A conveyor deck is bolted down onto two rectangular steel tubes whose ends are closed by welded caps. Nobody can hold a nut inside. This part gives the bolts their thread.

- The tube is 1,194 mm long and 25.4 mm wide inside, with a 6.35 mm wall.
- Six M8 bolts come from above through a 6 mm flange and the tube's wall. Measured from mid-length they stand at 440, 282.5, 125, −32.5, −190 and −347.5 mm, on a line 2 mm off the tube's centre.
- Each bolt clamps with 8 kN.
- The part goes in from an open end before the caps, and must leave room for welds at both ends.
- The tube's upper wall also has five 14 mm holes for plug welds, on the bolts' line and midway between them.
- Holes must line up with a deck that is itself welded.
- 400 a year.

One strip per tube replaces six loose nuts and keeps them all in line. Flat bar of S235, 16 × 8, is sawn to 1,182, which leaves 6 mm at each end of the tube for a weld.

The 8 mm thickness gives M8 more than six turns, as much as a normal nut. Under 8 kN the thread's shear is about 8,000 / (0.8 × π × 8 × 8) = 50 MPa.

At 16 wide the bar keeps 2.7 mm from the tube's nearer side wall, although its holes lie 2 mm off centre. It therefore slides in freely and still has 4 mm of metal beside each thread.

Welds at the ends alone would not hold the strip up against drill and tap: 200 N at the middle would bend it down by 200 × 1,182³ / (192 × 210,000 × 683) = 12 mm. Five plug welds through the tube's upper wall therefore hold it between the bolts. They are filled and dressed flush, because the deck's flange lies on them.

The holes are drilled and tapped through the tube after welding, from the deck's own jig. Distortion then no longer matters. The strip is left unpainted.

The model, in build123d:

```python
"""Deck nut strip."""

from build123d import *

FRAME_L = 1206
CAP_T = 6
NUT_STRIP = (16, 8)
DECK_BOLT_X = 440
DECK_BOLT_PITCH = 157.5
DECK_BOLTS = [DECK_BOLT_X - k * DECK_BOLT_PITCH for k in range(6)]
UP = (Align.CENTER, Align.CENTER, Align.MIN)
Z = Vector(0, 0, 1)
CUT = Mode.SUBTRACT


def boss(d, length, points=((0, 0, 0),), way=Z, mode=Mode.ADD):
    with Locations(*[Plane(p, z_dir=way).location for p in points]):
        Cylinder(d / 2, length, align=UP, mode=mode)


def drill(d, depth, points=((0, 0, 0),), way=Z):
    boss(d, depth, points, way, CUT)


def nut_strip(length, places):
    """Along x about the origin, standing on z = 0."""
    Box(length, *NUT_STRIP, align=UP)
    drill(8, NUT_STRIP[1], [(x, 0) for x in places])  # M8


with BuildPart() as strip:
    nut_strip(FRAME_L - 4 * CAP_T, DECK_BOLTS)

result = strip.part
```
